Wire wound straight on a stator's steel poles would be cut through. This part keeps it off the steel at the front end and guides the coils.

Take the stator's front face as z = 0, plus forward. The stator has eight slots between octagons of 28 and 38 mm across flats, with poles 4 mm wide between them and slot mouths of 1.4 mm. The stack is 17 mm deep, and the rear half is lined from the other end. Each pole gets 50 turns of 0.335 mm wire, which pile up 3.2 mm over the pole's end. The winding needle is 1.2 mm wide and comes in through the slot mouths.

The front cap leaves an octagonal pocket 38.5 mm across flats at z = 0, its corners rounded to 1.5 mm, closing in by 2° a side and 7 mm deep, round a hub up to 26.1 mm across. The copper may reach 130 °C. We need 20,000 a year.

Eight thin slot liners, a floor over the pole ends and walls for the wire can all be one moulding, in PA6-GF30, which stands the heat.

The liners reach 8 mm into the slots, just short of half the stack, with 0.03 mm of play and 0.5° of draft. Liners and floor are about 1 mm thick: thick enough to fill, while leaving the slot to the copper. The edges where the wire turns over each pole are rounded to 0.4 mm, so that they do not nick the enamel.

Outside, a rim keeps the coil away from the cap. Inside, lips keep it out of the bore. Both stand 4.6 mm high, above the coil's 1.05 + 3.2 = 4.25 mm. The slot mouths are left open through floor and lips for the needle. The rim's outside has only 0.28 mm to the cap at the stator face, so the gate goes on top of the rim. There is no undercut.

The outer corners of rim and floor are rounded to 1.5 mm, which leaves at least 0.15 mm to the cap all round. Sharp ones would clear the pocket's rounded corners by only 0.05 mm at the rim's top, and moulding and casting tolerances can use that up and keep the cap from seating.

CAD program (FreeCAD, mm):

```python
"""Front insulator. Lies on the stack at z = 0; its liners reach down into the slots."""

import math

import FreeCAD as App
import Part
from FreeCAD import Vector

POLES = 8
POLE_W = 4
SHOE = 14
YOKE = 19
SLOT_MOUTH = 1.4
LINER, LINER_PLAY = 1.05, 0.03  # slot liners with their play: the thinnest wall that fills
LINER_L, LINER_DRAFT, BRIDGE_R, RIM_H = 8, 0.5, 0.4, 4.6
CORNER_R = 1.5  # outer corners of floor and rim, to clear the rounded ones of the cap's pocket

HALF = math.pi / POLES  # angle from the middle of a pole to the middle of a slot


def octagon(apothem):
    r = apothem / math.cos(HALF)
    return [
        (r * math.cos((2 * i + 1) * HALF), r * math.sin((2 * i + 1) * HALF))
        for i in range(POLES)
    ]


def polygon(points, z=0):
    corners = [Vector(x, y, z) for x, y in points]
    return Part.makePolygon(corners + corners[:1])


def prism(points, height, z=0):
    return Part.Face(polygon(points, z)).extrude(Vector(0, 0, height))


def polar(shape, start=0):
    """One copy of the shape per pole, turned about the z axis."""
    return [
        shape.rotated(Vector(0, 0, 0), Vector(0, 0, 1), start + i * 360 / POLES)
        for i in range(POLES)
    ]


def ring(outer, inner, height):
    return prism(octagon(outer), height).cut(prism(octagon(inner), height))


def outline(z, height, draft=0):
    """The outside of floor or rim as a solid octagon, its corners rounded."""
    core = YOKE - LINER_PLAY - CORNER_R
    y = core * math.tan(HALF)
    top_r = CORNER_R - height * math.tan(math.radians(draft))
    # border section at the end of a side, swept along the side and round the corner
    section = Part.Face(Part.makePolygon([
        Vector(core, y, z),
        Vector(core + CORNER_R, y, z),
        Vector(core + top_r, y, z + height),
        Vector(core, y, z + height),
        Vector(core, y, z),
    ]))
    side = section.extrude(Vector(0, -2 * y, 0))
    corner = section.revolve(Vector(core, y, z), Vector(0, 0, 1), 360 / POLES)
    middle = prism(octagon(core), height, z)
    return middle.multiFuse(polar(side) + polar(corner)).removeSplitter()


def slots(inset, height):
    """The eight winding slots, drawn in by inset all round."""
    width = POLE_W + 2 * inset
    pole = Part.makeBox(YOKE, width, height, Vector(YOKE / 2, -width / 2, 0))
    return ring(YOKE - inset, SHOE + inset, height).cut(polar(pole))


def slot_mouths(height):
    mouth = Part.makeBox(6, SLOT_MOUTH, height, Vector(SHOE - 3, -SLOT_MOUTH / 2, 0))
    return polar(mouth, 180 / POLES)


def mouth_y(x, inset):
    """Where the side of a slot mouth crosses the line at x, beside the pole on +x."""
    return x * math.tan(HALF) - (SLOT_MOUTH / 2 + inset) / math.cos(HALF)


def lip_section(inset):
    """The lip of the pole on +x, between two slot mouths."""
    x0, x1 = SHOE + inset, SHOE + LINER - inset
    y0, y1 = mouth_y(x0, inset), mouth_y(x1, inset)
    return [(x0, -y0), (x1, -y1), (x1, y1), (x0, y0)]


def liner_section(inset):
    """The wall round the first slot, open at the slot mouth."""
    x0, x1 = SHOE + LINER_PLAY + inset, YOKE - LINER_PLAY - inset
    y = POLE_W / 2 + LINER_PLAY + inset
    u0, u1 = SHOE + LINER - inset, YOKE - LINER + inset
    v = POLE_W / 2 + LINER - inset
    half = [
        (x1, x1 * math.tan(HALF)),
        (x1, y),
        (x0, y),
        (x0, mouth_y(x0, inset)),
        (u0, mouth_y(u0, inset)),
        (u0, v),
        (u1, v),
        (u1, u1 * math.tan(HALF)),
    ]
    c, s = math.cos(2 * HALF), math.sin(2 * HALF)
    return half + [(px * c + py * s, px * s - py * c) for px, py in half[-2:0:-1]]


def drafted(section, z, height):
    """Loft from section(0) at z to the same section drawn in by the draft."""
    inset = abs(height) * math.tan(math.radians(LINER_DRAFT))
    return Part.makeLoft(
        [polygon(section(0), z), polygon(section(inset), z + height)], True, True
    )


body = (
    outline(0, LINER)
    .cut(prism(octagon(SHOE), LINER))
    .cut(slots(LINER, LINER))
    .cut(slot_mouths(LINER))
    .removeSplitter()
)
if body.ShapeType != "Solid":
    body = body.Solids[0]
bridge_edges = [
    e for e in body.Edges
    if e.CenterOfMass.z > LINER - 0.01
    and abs(e.Length - (YOKE - SHOE - 2 * LINER)) < 0.01
]
body = body.makeFillet(BRIDGE_R, bridge_edges)  # where the wire turns over the pole

# rim and lips keep the wire on the poles
rim = outline(LINER, RIM_H - LINER, LINER_DRAFT).cut(
    drafted(lambda i: octagon(YOKE - LINER + i), LINER, RIM_H - LINER)
)
body = body.fuse(rim)

lip = drafted(lip_section, LINER, RIM_H - LINER)
liner = drafted(liner_section, 0, -LINER_L)
body = body.multiFuse(polar(lip) + polar(liner))

result = body.removeSplitter()
Part.show(result)
```
